A meat saw's rolling table is a 1.52 mm stainless sheet, 559 mm long, with an 18 mm skirt round it. A slot for the blade, 4 mm wide, runs in from the right end for 432 mm and nearly cuts the sheet in two. This piece stiffens the sheet beside the slot, one on each side.

- Load: 200 N, a 20 kg piece of meat, anywhere.
- The blade must run free in the slot.
- At the right end a bar inside the skirt reaches 7.5 mm in from the table's end.
- In front of the slot a roller runner stands 36 mm from the slot's centreline.
- Nothing may hang below the skirt.
- Meat juice and wash water run through the slot.
- 2,400 a year, the same piece for both sides.

Beside the slot the bare sheet has almost no stiffness, so the rib is an angle: a 22 mm leg flat under the table, for spot welds, and a 15 mm leg hanging down. Folded from 1.9 mm sheet, it has a second moment of about 1,200 mm⁴; the same width of table sheet has 6.

The hanging leg stands 1 mm back from the slot's edge, which leaves 6 mm between the two ribs for the blade. It ends 1.5 mm above the skirt's lower edge. The flat leg reaches 25 mm from the centreline, clear of the runner.

At 535 mm the rib stops 12 mm short of each end of the table, past the skirt's bend and the bar. It is 304 stainless, like the sheet it is welded to, laser cut, folded and passivated. Turned end for end, it fits the other side.

Spot welds alone leave the seam under the table open, and the bend leaves a groove 3.8 mm wide and deep toward the slot, where meat juice lodges and no brush reaches. So after welding, the steel is degreased, the groove filled flush with the hanging leg, and the flat leg's other edges sealed, all with food-grade silicone. The groove takes about 1.7 cm³ a rib, and the fill leaves the 6 mm for the blade free. It must cure before the table is first washed, and be renewed where it comes loose.

The part in CadQuery (millimetres):

```python
"""Table rib, as it lies behind the slot.

Zero is at mid-length, on the table sheet's underside and the hanging leg's
slot-side face, 3 mm behind the slot's centreline.
"""

import cadquery as cq

WALL = 1.9
TABLE_L = 559

result = (
    cq.Workplane("YZ")
    .moveTo(22, 0)
    .lineTo(2 * WALL, 0)
    .tangentArcPoint((-2 * WALL, -2 * WALL))  # the groove over this bend is filled with silicone after welding
    .lineTo(0, -15)
    .lineTo(WALL, -15)
    .lineTo(WALL, -2 * WALL)
    .tangentArcPoint((WALL, WALL))
    .lineTo(22, -WALL)
    .close()
    .extrude(TABLE_L / 2 - 12, both=True)
)
```
